Where the rod of a hand grease pump leaves the head, this bush guides it just below its seal. Heights are from the head's ring-shaped seat, which faces down.

- Head above the seat: M18x1 for 8.5 mm, then a 17 mm bore. The rod's O-ring needs a supporting face at 11.5 mm.
- Head below the seat: a 22 mm chamber, 18 mm deep. Grease rises through it to a 13 mm outlet in its side, centred 7.5 mm below the seat.
- Rod: 12 mm, hard chromed, sliding 30.3 mm. Its 16 mm shoulder must be stopped 24.5 mm below the seat, with up to 4.35 kN.
- Side load on the rod: 4.35 kN × tan 15.3° = 1.2 kN, acting 43 mm above the seat.
- Changing the seal means taking the bush out from below.
- Quantity: 2,000 a year.

A side load above the bush tries to tip the rod in it, so length matters. Over 36 mm, the upper end carries 1.2 × 67.5 / 36 = 2.25 kN and the lower end 1.05 kN. Phosphor bronze runs well against the chromed rod, and the 12.1 mm bore leaves 0.1 mm of play.

Both ends are supported in the head, with 0.06 mm of play: a 16.94 mm nose above, and a tail 21.94 mm across its corners below. Without the lower seat, the tail's load would lever on the M18x1 thread.

The tail is a 17 mm square with rounded corners. Its flats leave about 95 mm² for the grease, and a socket fits them for removal. Between tail and shoulder, a 16.6 mm waist opens the way to the outlet.

The rod's shoulder lands on the tail's end face: 4350 N / 86 mm² = 51 MPa. Bore, seats and thread are turned in one chucking to keep them concentric.

CAD program (build123d, mm):

```python
"""Guide bush. z = 0 on the shoulder that is screwed against the head."""

from build123d import *

EDGE = 0.5  # edge break
FINE_RELIEF = 1.6
GUIDE_BORE, GUIDE_NOSE, GUIDE_THREAD, GUIDE_THREAD_L, GUIDE_RELIEF_D, GUIDE_PLAY = 12.1, 11.5, 18, 7, 16.6, 0.06
GUIDE_FLANGE, GUIDE_WAIST_L, GUIDE_TAIL, GUIDE_FLATS = 2, 10, 24.5, 17
CHAMBER_D = 22
ROD_GLAND_D = 17


def barrel(d, z0, z1, mode=Mode.ADD):
    with Locations((0, 0, (z0 + z1) / 2)):
        Cylinder(d / 2, z1 - z0, mode=mode)


def turned(*points, mode=Mode.ADD):
    """A revolved outline of (diameter, z) corners."""
    with BuildSketch(Plane.XZ) as outline:
        Polygon(*[(d / 2, z) for d, z in points], align=None)
    revolve(outline.sketch, Axis.Z, mode=mode)


nose, land = ROD_GLAND_D - GUIDE_PLAY, CHAMBER_D - GUIDE_PLAY
with BuildPart() as guide:
    barrel(land, -GUIDE_TAIL, -GUIDE_FLANGE - GUIDE_WAIST_L)
    Box(GUIDE_FLATS, GUIDE_FLATS, 2 * GUIDE_TAIL, rotation=(0, 0, 45), mode=Mode.INTERSECT)
    barrel(GUIDE_RELIEF_D, -GUIDE_TAIL, FINE_RELIEF)
    barrel(land, -GUIDE_FLANGE, 0)
    turned((0, FINE_RELIEF), (GUIDE_THREAD, FINE_RELIEF), (GUIDE_THREAD, GUIDE_THREAD_L - EDGE), (nose, GUIDE_THREAD_L), (nose, GUIDE_NOSE), (0, GUIDE_NOSE))
    Hole(GUIDE_BORE / 2)

result = guide.part
```
